This is the suction mouth of a pool cleaner. It carries the flexible disc on which the head turns, and the owner takes it off by hand to reach the parts behind it.

Requirements (heights from the floor, radii from the upright axis, hose toward −x):
- Attach to the throat's level flange: radius 51.5 mm, from 24.4 to 26.9 mm high, with a notch 6.9 mm wide and 1.8 mm deep at +y.
- Carry the disc's eye: bore radius 52.5 mm, from 10.3 to 21.5 mm high, free to turn. The eye can stretch by a tenth.
- Stay below the body's underside at 30 mm.
- Hold against a pull of 100 N, yet come off without tools.
- Let 110 L/min in along the floor, with the widest way in at the rear for leaves.
- Slide on plaster and tile, in chlorinated water.
- Make 30,000 a year.

Snapping on, peeling off and sliding on plaster all suit TPU, injection moulded.

The disc runs in a groove of radius 52.2 mm, from 10.0 to 21.8 mm high, so it has 0.3 mm of play. The sole below has radius 57 mm, which stretches the eye by 9 % on its way in.

Six lugs, each 30 degrees long, hook 1.5 mm over the throat's flange. Their undersides slope only 15 degrees, so a straight pull hardly cams them outward. A groove 3 mm wide and 4.5 mm deep behind them gives them room to yield, and a thumb can peel them off one at a time. The hold is to be tested against the 100 N. A key under one lug fits the notch and keeps the rear at the rear.

Seven pads, 5.5 mm high and 45 degrees apart, bear on the floor; the eighth place, at the rear, stays open. Two slides form the disc's groove. The lugs hook 1.5 mm over the mould's core too, and are stripped off it. The steel in the groove behind them must be drawn first, in a movement of its own, or they have no room to yield. As their undersides are so flat, first mouldings must show that they come off whole.

The part in build123d (millimetres):

```python
"""Foot."""

import math
from build123d import *

PLAY = 0.3
EYE_R = 52.5
EYE_Z = 10.3
DISC_TOP = 21.5
FOOT_R, FOOT_TOP = 60, 29.9
SOLE_R, MOUTH_R, FOOT_BORE_R = 57, 45, 48
PAD_R, PAD_H, PAD_PLACES = 11, 5.5, 8  # the rear place is left open for leaves
LUGS, LUG_ARC, LUG_REACH, KEY_ARC = 6, 30, 1.5, 7
LUG_CATCH = 15  # the slope of a lug's underside, so flat that the disc's suction can't cam it off the flange
MOAT_R, MOAT_W, MOAT_DEPTH, MOAT_ARC = 55.8, 3, 4.5, 340  # the groove behind the lugs, into which they give
THROAT_WALL, THROAT_Z, THROAT_FLANGE_R = 2.5, 24.4, 51.5

groove_r, sole_top, brim, flange_top = EYE_R - PLAY, EYE_Z - PLAY, DISC_TOP + PLAY, THROAT_Z + THROAT_WALL
with BuildPart() as lug:  # the lugs ride over the throat's flange on their lead-in and hook behind it; a thumb in the mouth peels them off one by one
    with BuildSketch(Plane.XZ):
        tip, back, rise = THROAT_FLANGE_R - LUG_REACH, THROAT_FLANGE_R + 1, math.tan(math.radians(LUG_CATCH))
        Polygon((tip, flange_top + LUG_REACH * rise), (back, flange_top - rise), (back, FOOT_TOP), (tip + 1, FOOT_TOP), (tip, flange_top + LUG_REACH), align=None)
    revolve(axis=Axis.Z, revolution_arc=LUG_ARC)
with BuildPart() as key:  # under one lug; it keeps the open place at the rear
    with BuildSketch(Plane.XZ):
        Polygon((tip, THROAT_Z - 1), (back, THROAT_Z - 1), (back, flange_top + LUG_REACH), (tip, flange_top + LUG_REACH), align=None)
    revolve(axis=Axis.Z, revolution_arc=KEY_ARC)
with BuildPart() as moat:
    with BuildSketch(Plane.XZ), Locations((MOAT_R, FOOT_TOP)):
        Trapezoid(MOAT_W, MOAT_DEPTH, 86, rotation=180, align=(Align.CENTER, Align.MIN))
    revolve(axis=Axis.Z, revolution_arc=MOAT_ARC)
with BuildPart() as foot:
    with BuildSketch(Plane.XZ):
        Polygon((MOUTH_R + 1, PAD_H), (SOLE_R - 1.5, PAD_H), (SOLE_R, sole_top - 1.5), (SOLE_R, sole_top - 0.4), (groove_r, sole_top),
                (groove_r, brim), (FOOT_R, brim + 0.6), (FOOT_R, FOOT_TOP - 1), (FOOT_R - 1, FOOT_TOP), (THROAT_FLANGE_R + 0.2, FOOT_TOP),
                (THROAT_FLANGE_R, THROAT_Z), (FOOT_BORE_R + 0.3, THROAT_Z), (FOOT_BORE_R, sole_top + 0.5), (MOUTH_R, sole_top - 1.5), align=None)
    revolve(axis=Axis.Z)
    with PolarLocations(0, LUGS, 180 / LUGS - LUG_ARC / 2):
        add(lug.part)
    with Locations(Rot(0, 0, 90 - KEY_ARC / 2)):
        add(key.part)
    with Locations(Rot(0, 0, 180 - MOAT_ARC / 2)):
        add(moat.part, mode=Mode.SUBTRACT)
    with BuildSketch(Plane.XY.offset(PAD_H)):  # wear pads; water and dirt pass between them
        with PolarLocations(SOLE_R + 1, PAD_PLACES - 1, 360 / PAD_PLACES, 360 - 360 / PAD_PLACES):
            Circle(PAD_R)
        Circle(SOLE_R - 2, mode=Mode.INTERSECT)
    extrude(amount=-PAD_H, taper=10)

result = foot.part
```
